- Carries the nozzle box on the end of a drone's spray lance.
- Datum: the lance's axis at the rear edge of the box.
- Lance: aluminium tube, 25 mm outside. A water pipe and a lead run on through it into the box.
- Box roof: a flat plate 56 mm wide here, underside 14.5 mm above the axis. Box floor: a sheet 49 mm wide, upper face 22.5 mm below the axis. Both have clearance holes for M3 at 15 mm ahead of the datum, 20 mm to each side.
- Loads: 71 N of recoil back along the lance, and a 50 N knock, sideways at a point 160 mm ahead of the datum or upward at 395 mm.
- The box must open for service. The lance is about 1.3 m long, so mass here counts.
- Spray and knocks. 150 a year.

Roof and floor lie on opposite sides of the tube, 37 mm apart, so one block as high as that gap can hold both. It is milled from 6061-T6, 56 mm wide like the roof and 30 long.

A 25.1 mm bore runs right through, so pipe and lead pass on and the tube can be bonded over the full 30 mm. That gives 2,360 mm² of joint, and 71 N of recoil barely loads it.

The upward knock is the worst: 50 N × 380 mm makes 19 N m, which roof and floor, 37 mm apart, take as about 510 N each, or 260 N a screw. Each has an M3 thread 9 mm deep beside the bore, with 6 mm of metal between.

The block weighs about 130 g. Pockets would save some of it, at the price of more milling.

The model, in CadQuery:

```python
"""Tip block."""

from math import radians, tan
import cadquery as cq

PITCH = {3: 0.5, 4: 0.7, 5: 0.8, 6: 1, 8: 1.25}
SEAT_PLAY = 0.1  # of a tube, drawn to 0.05 either way, in its socket
LEAD_IN = 0.5
TUBE_D = 25
TIP_X = 1260
TIP_BLOCK_L = 30
TIP_W = 56
TIP_Z = (-22.5, 14.5)
TIP_SCREWS = [(TIP_X + 15, s * 20) for s in (1, -1)]


def tapped(d, depth):
    """A blind thread, drilled two pitches deeper, that ends in the point of a 140 degree drill."""
    pitch = PITCH[d]
    drill_r = round(d - pitch, 1) / 2
    drill_depth = depth + 2 * pitch
    return (
        cq.Workplane("XZ")
        .polyline([
            (0, 0),
            (d / 2, 0),
            (d / 2, depth),
            (drill_r, depth),
            (drill_r, drill_depth),
            (0, drill_depth + drill_r * tan(radians(20))),
        ])
        .close()
        .revolve(360, (0, 0), (0, 1))
    )


part = (
    cq.Workplane("XY")
    .box(TIP_BLOCK_L, TIP_W, TIP_Z[1] - TIP_Z[0], centered=(False, True, False))
    .translate((0, 0, TIP_Z[0]))
    .edges("|X")
    .fillet(1)
    .faces("<X")
    .workplane(origin=(0, 0, 0))
    .hole(TUBE_D + SEAT_PLAY)
)

# The chamfer at the mouth of the bore.
part = part.faces("<X").edges(cq.selectors.RadiusNthSelector(-1)).chamfer(LEAD_IN)

upward = tapped(3, 9)
downward = upward.mirror("XY")
for x, y in TIP_SCREWS:
    part = part.cut(upward.translate((x - TIP_X, y, TIP_Z[0])))
    part = part.cut(downward.translate((x - TIP_X, y, TIP_Z[1])))

result = part
```
